- Outer half of a robot's hollow upper leg. Origin: hip axis on the plane where the halves meet; x to the knee, y rearward, z outward.
- Inner half: M3 screws at (64, -20), (141, -14), (226, -5), (260, 41), (54, 41); 4 mm dowels at (102, -17.5), (249, 41).
- A 100 mm drive sits outside on the hip axis, its face at z = 27: 82 mm register, six M4 on a 91 mm circle, one at 180° from x. Its crank sweeps a 41 mm radius inside. From the crank a rod 12 mm thick runs through the hollow to an ear on the lower leg; between its eyes it needs y = 3 to 35 and z up to 6.
- Knee at x = 300: a 35 x 11 mm ball bearing from z = 13.5 outward, with a 20 mm washer beyond it. The lower leg's tongue reaches z = 13 and folds from 10 to 138°.
- At 135° a rubber pad on the lower leg strikes the front edge near x = 260. Near 8° the lower leg's ear, 11 mm in radius and 30 mm from the knee axis, strikes the end of the same wall near x = 265.
- A 6 mm lead enters 150° from x, outside the crank.
- Loads: 80 N m from the drive, 3.6 kN on the bearing. Site dust. 60 a year.

The knee loads and a low swinging mass call for 7075-T6, milled from plate, hollow side first and then the skin. Walls and most of the floor are 3 mm; where they meet, the skin's 5 mm edge radius leaves 2.2 mm. Under the drive the floor is 5 mm, where six screws share 80 / 0.0455 = 1.76 kN, or 293 N each.

At the knee the half becomes a cheek 11 mm thick, from z = 16 to 27. A boss brings the bearing's seat in to z = 13.5. The shoulder behind it touches only the outer ring, and a 20.6 mm hole clears the washer.

The front wall runs on between the cheeks as a bridge, so the rubber pad meets solid metal and not a thin edge. The bridge's end stops the ear as the knee straightens.

A 9 mm notch lets the lead in, with a 2.5 mm wall between it and the crank. One dowel has a round hole; the other has a slot that points at the first, so the halves never bind.

The part in build123d (millimetres):

```python
"""Left outer thigh."""

import math
from functools import cache
from build123d import *

LINK = 300  # thigh and shank, axis to axis
LEFT, RIGHT = SIDES = (1, -1)
PITCH = {3: 0.5, 4: 0.7, 5: 0.8, 6: 1.0}
CLEAR = {3: 3.4, 4: 4.5, 5: 5.5, 6: 6.6}
PRESS = 0.02  # the round dowel hole is reamed so much over, so that the dowel slides in
BEARING_PRESS = 0.015
LEAD = 0.5  # lead-in chamfer
MOUNT_R, MOUNT_COUNT, MOUNT_GRIP = 45.5, 6, 5  # M4
CLAMP_R = 41
LEAD_D = 6
JACKET_SQUEEZE = 0.6
THIGH_HALF, THIGH_WALL, THIGH_EDGE, HEAD_R, NOSE_R = 27, 3, 5, 54, 24
THIGH_REAR = [(100, 39, 120), (200, 39, 150), (272, 49, 22)]  # corners with their radii
THIGH_FRONT = [(257, -3, 12), (222, -14, 60), (40, -29, 0)]
THIGH_SCREWS = [(64, -20), (141, -14), (226, -5), (260, 41), (54, 41)]
THIGH_DOWELS, THIGH_DOWEL, DOWEL_SLOT_DEPTH = [(102, -17.5), (249, 41)], (4, 12), 6.5
THIGH_BOSS_R = 5
POCKET_R = 4.5
FORK_HALF, FORK_FRONT, FORK_REAR, FORK_PAD = 16, 250, 279, 268
KNEE_CLOCK = 150  # the drive's screws and the lead's notch, from the thigh's axis
FENCE_R, FENCE_T, FENCE_ENDS = 44, 2.5, (138, 215)  # the wheel lead comes down outside it, clear of the crank
LEAD_GRIP_AT, LEAD_GRIP_ANGLE, LEAD_GRIP, LEAD_CUTTER_R = (51, -8), 30, (24, 9), 2.6  # two ribs that grip the lead
LEAD_GUIDE = [(243, 50), (243, 35, 5), (282, 35, 27), (282, 2), (LINK, 0), (330, -10), (330, 50)]  # its way to the knee, under the shank's ear: the outer bank
LEAD_ISLAND = [(226, -5), (233, 10, 6), (265.5, 10, 7)]  # and the inner one, which is the stop bridge's foot
LEAD_COVER_SPOTS = [(172, 32.5), (238, 5.5), (272, 36)]
KNEE_BEARING, KNEE_GAP, KNEE_WALL = (15, 35, 11), 0.5, 3  # 6202, one in each cheek
KNEE_WASHER_D = 20
STOP_BRIDGE, STOP_BRIDGE_ENDS = [(263, 6), (226, -1)], {1: 268.5, -1: 265.5}  # the knee's stop in both directions; the inner one ends round, for the wheel lead
SHANK_HALF = 13


def cos(degrees):
    return math.cos(math.radians(degrees))


def sin(degrees):
    return math.sin(math.radians(degrees))


def polar(radius, degrees):
    return radius * cos(degrees), radius * sin(degrees)


def around(radius, count, start=0):
    """Places on a bolt circle."""
    return [Rot(0, 0, start + 360 * k / count) * Pos(radius, 0) for k in range(count)]


def chamfered(corners):
    """The points of a closed outline whose corners are (a, b) or (a, b, chamfer)."""
    points = []
    for before, corner, after in zip([corners[-1], *corners], corners, [*corners[1:], corners[0]]):
        here = Vector(corner[:2])
        ends = [here + (Vector(to[:2]) - here).normalized() * corner[2] for to in (before, after)] if len(corner) > 2 else [here]
        points += [(p.X, p.Y) for p in ends]
    return points


def half_section(corners):
    """The sketch of a round piece from its (radius, z) corners."""
    return Face(Wire.make_polygon([(r, 0, z) for r, z in chamfered(corners)]))


def rounded(face, corners):
    """The face with a radius at each corner (x, y, radius)."""
    for x, y, radius in corners:
        if radius:
            face = face.fillet_2d(radius, [face.vertices().sort_by_distance((x, y, 0))[0]])
    return face


def outline(corners):
    """A sketch through corners (x, y) or (x, y, radius)."""
    face = Face(Wire.make_polygon([c[:2] for c in corners]))
    return rounded(face if face.normal_at().Z > 0 else -face, [c for c in corners if len(c) > 2])


def milled(sketch, radius):
    """What a cutter of that radius can reach of a pocket."""
    with BuildSketch(mode=Mode.PRIVATE) as pocket:
        add(sketch)
        offset(amount=-radius)
        offset(amount=radius)
    return pocket.sketch


def tangent(point, centre, radius, way):
    """Where a line from the point touches the circle."""
    dx, dy = point[0] - centre[0], point[1] - centre[1]
    x, y = polar(radius, math.degrees(math.atan2(dy, dx) + way * math.acos(radius / math.hypot(dx, dy))))
    return centre[0] + x, centre[1] + y


def cut_round(steps):
    """Cuts a round hole down from each place in use; steps are (radius, depth)."""
    corners = [(0, 0), *[(r, -depth) for r, depth in steps]]
    add(Solid.revolve(half_section(corners + [(0, corners[-1][1])] * bool(corners[-1][0])), 360, Axis.Z), mode=Mode.SUBTRACT)


def plain_hole(d, depth):
    cut_round([(d / 2, 0), (d / 2, depth)])


def seat_hole(d, depth, lead=LEAD):
    cut_round([(d / 2 + lead, 0), (d / 2, lead), (d / 2, depth)])


def dowel_hole(d, depth):
    """Reamed, blind, with the drill's point."""
    core = d / 2 - 0.1
    cut_round([(d / 2 + 0.3, 0), (d / 2, 0.3), (d / 2, depth), (core, depth), (core, depth + 1), (0, depth + 1 + 0.6 * core)])


def tapped_hole(d, depth):
    """A blind thread, drilled three pitches deeper."""
    core, end = (d - PITCH[d]) / 2, depth + 3 * PITCH[d]
    cut_round([(d / 2, 0), (d / 2, depth), (core, depth), (core, end), (0, end + 0.6 * core)])


DOWN = (Align.CENTER, Align.CENTER, Align.MAX)
FLIP = Rot(180, 0, 0)


def facing(at, way, across=None):
    """A place whose z points that way."""
    return Location(Plane(origin=at, z_dir=way, x_dir=across) if across else Plane(origin=at, z_dir=way))


MOUNT_HOLES = around(MOUNT_R, MOUNT_COUNT, 30)
KNEE_MOUNT_HOLES = [Rot(0, 0, KNEE_CLOCK) * hole for hole in MOUNT_HOLES]
KNEE_INSIDE, KNEE_BOSS_R = SHANK_HALF + KNEE_GAP, KNEE_BEARING[1] / 2 + KNEE_WALL  # the knee bearings' inner faces; their bosses
KNEE_SEAT_D = KNEE_BEARING[1] - BEARING_PRESS


@cache
def thigh_outline():
    knee = (LINK, 0)
    corners = [(0, 0), tangent(THIGH_REAR[0], (0, 0), HEAD_R, 1), *THIGH_REAR, tangent(THIGH_REAR[-1], knee, NOSE_R, -1), knee]
    corners += [tangent(THIGH_FRONT[0], knee, NOSE_R, 1), *THIGH_FRONT]
    with BuildSketch(mode=Mode.PRIVATE) as sketch:
        add(outline(corners))
        Circle(HEAD_R)
        with Locations(knee):
            Circle(NOSE_R)
        fillet(sketch.vertices().sort_by_distance((*THIGH_FRONT[-1][:2], 0))[0], 25)
    return sketch.sketch


def on_face(at):
    """The point of the thigh's stop face at that x."""
    x, y, _ = THIGH_FRONT[0]
    return at, y + (at - x) * (y - THIGH_FRONT[1][1]) / (x - THIGH_FRONT[1][0])


def stop_bridge(way):
    """The front wall runs on between the cheeks: the shank's buffer meets its face, the shank's ear the outer one's end."""
    (top_x, top_y), root = STOP_BRIDGE
    tip = [on_face(STOP_BRIDGE_ENDS[way]), (top_x, top_y)] if way > 0 else [(*on_face(STOP_BRIDGE_ENDS[way]), 2), (top_x - 1, top_y - 0.5, 5)]
    return outline([on_face(root[0]), *tip, root])


def thigh_pocket(way, end, seat=False):
    with BuildSketch(mode=Mode.PRIVATE) as pocket:
        add(thigh_outline())
        offset(amount=-THIGH_WALL)
        with Locations(*THIGH_SCREWS, *THIGH_DOWELS):
            Circle(THIGH_BOSS_R, mode=Mode.SUBTRACT)
        add(stop_bridge(way), mode=Mode.SUBTRACT)
        with Locations((end, 0)):
            Rectangle(LINK, LINK, align=(Align.MIN, Align.CENTER), mode=Mode.SUBTRACT)
        if way > 0:  # a wall behind the wheel lead's notch
            with Locations(polar(FENCE_R + POCKET_R, KNEE_CLOCK)):
                Circle(POCKET_R + FENCE_T, mode=Mode.SUBTRACT)
        if seat:
            Rectangle(2 * HEAD_R + 2, LINK, mode=Mode.SUBTRACT)
    return milled(pocket.faces().sort_by(SortBy.AREA)[-1], POCKET_R)


def fence():
    with BuildSketch(mode=Mode.PRIVATE) as wall:
        SlotArc(CenterArc((0, 0), FENCE_R - FENCE_T / 2, FENCE_ENDS[0], FENCE_ENDS[1] - FENCE_ENDS[0], mode=Mode.PRIVATE), FENCE_T)
        with Locations(polar(FENCE_R + 3, FENCE_ENDS[0])):
            Circle(THIGH_BOSS_R)
    return wall.sketch


LEAD_RIBS = [Pos(*LEAD_GRIP_AT) * Rot(0, 0, LEAD_GRIP_ANGLE) * Pos(0, s * (LEAD_D - JACKET_SQUEEZE + LEAD_GRIP[1]) / 2) for s in SIDES]


@cache
def lead_room():
    """The inner half's lowest storey. Between grip and knee the wheel lead lies in a wave, which takes up 50 mm as the knee folds."""
    with BuildSketch(mode=Mode.PRIVATE) as room:
        add(thigh_pocket(-1, LINK))
        with Locations((FORK_FRONT, 0)):
            Rectangle(2 * NOSE_R + LINK - FORK_FRONT, 3 * NOSE_R, align=(Align.MIN, Align.CENTER))
        island = outline([*LEAD_ISLAND, (*on_face(LEAD_ISLAND[-1][0]), 2), on_face(LEAD_ISLAND[0][0])])
        for bank in (outline(LEAD_GUIDE), island, fence()):
            add(bank, mode=Mode.SUBTRACT)
        with Locations((LINK, 0)):
            Circle(KNEE_BOSS_R, mode=Mode.SUBTRACT)
        with Locations(LEAD_RIBS[1] * Pos(0, LEAD_GRIP[1] / 2)):  # the front rib grows out of the wall
            RectangleRounded(LEAD_GRIP[0], 3 * LEAD_GRIP[1], LEAD_GRIP[1] / 2, align=(Align.CENTER, Align.MAX), mode=Mode.SUBTRACT)
        with Locations(*LEAD_COVER_SPOTS[:1]):
            Circle(POCKET_R, mode=Mode.SUBTRACT)
    with BuildSketch(mode=Mode.PRIVATE) as floor:
        add(milled(room.faces().sort_by(SortBy.AREA)[-1], LEAD_CUTTER_R))
        with Locations(LEAD_RIBS[0]):
            SlotOverall(*LEAD_GRIP, mode=Mode.SUBTRACT)
    return floor.sketch


def thigh_shell(way):
    """One hollow half with its cheek of the knee fork; way 1 is the outer half."""
    with BuildPart(mode=Mode.PRIVATE) as half:
        extrude(thigh_outline(), amount=THIGH_HALF, dir=(0, 0, way))
        fillet(half.faces().sort_by(Axis.Z)[-1 if way > 0 else 0].edges(), THIGH_EDGE)
        if way > 0:  # the floor is thicker under the knee actuator
            storeys = [(thigh_pocket(way, FORK_PAD, seat=True), THIGH_HALF - THIGH_WALL), (thigh_pocket(way, FORK_PAD), THIGH_HALF - MOUNT_GRIP), (thigh_pocket(way, LINK), FORK_HALF)]
        else:
            storeys = [(lead_room(), THIGH_HALF - THIGH_WALL), (milled(thigh_pocket(way, LINK) - fence(), LEAD_CUTTER_R), FORK_HALF)]
        for plan, depth in storeys:
            extrude(plan, amount=depth, dir=(0, 0, way), mode=Mode.SUBTRACT)
        with BuildSketch():
            add(outline([(FORK_FRONT, -HEAD_R), (FORK_FRONT, 15), (FORK_REAR, 15), (FORK_REAR, HEAD_R), (LINK + HEAD_R, HEAD_R), (LINK + HEAD_R, -HEAD_R)]))
            add(stop_bridge(way), mode=Mode.SUBTRACT)
        extrude(amount=way * FORK_HALF, mode=Mode.SUBTRACT)
        with Locations(facing((LINK, 0, way * KNEE_INSIDE), (0, 0, -way))):
            Cylinder(KNEE_BOSS_R, FORK_HALF - KNEE_INSIDE, align=DOWN)
            seat_hole(KNEE_SEAT_D, KNEE_BEARING[2])
            plain_hole(KNEE_BEARING[1] - 5, KNEE_BEARING[2] + 0.5)  # the shoulder touches the outer ring only
            plain_hole(KNEE_WASHER_D + 0.6, THIGH_HALF)
    return half.part


@cache
def make_left_outer_thigh():
    with BuildPart() as thigh:
        add(thigh_shell(1))
        with Locations((0, 0, THIGH_HALF)):  # seat of the knee actuator
            seat_hole(2 * CLAMP_R, MOUNT_GRIP)
            with Locations(*KNEE_MOUNT_HOLES):
                plain_hole(CLEAR[4], MOUNT_GRIP)
        with BuildSketch(), Locations(Rot(0, 0, KNEE_CLOCK) * Pos(HEAD_R, 0)):  # notch for the wheel lead
            SlotOverall(2 * (HEAD_R - FENCE_R), 2 * POCKET_R)
        extrude(amount=THIGH_HALF, mode=Mode.SUBTRACT)
        with Locations(*[Pos(x, y) * FLIP for x, y in THIGH_SCREWS]):
            tapped_hole(3, 8)
        with Locations(Pos(*THIGH_DOWELS[0]) * FLIP):
            dowel_hole(THIGH_DOWEL[0] + PRESS, DOWEL_SLOT_DEPTH)
        with BuildSketch(), Locations(THIGH_DOWELS[1]):  # the second dowel stands in a slot that points at the first
            run, rise = (b - a for a, b in zip(*THIGH_DOWELS))
            SlotCenterToCenter(1, THIGH_DOWEL[0] + 0.05, rotation=math.degrees(math.atan2(rise, run)))
        extrude(amount=DOWEL_SLOT_DEPTH, mode=Mode.SUBTRACT)
    return thigh.part


result = make_left_outer_thigh()
```
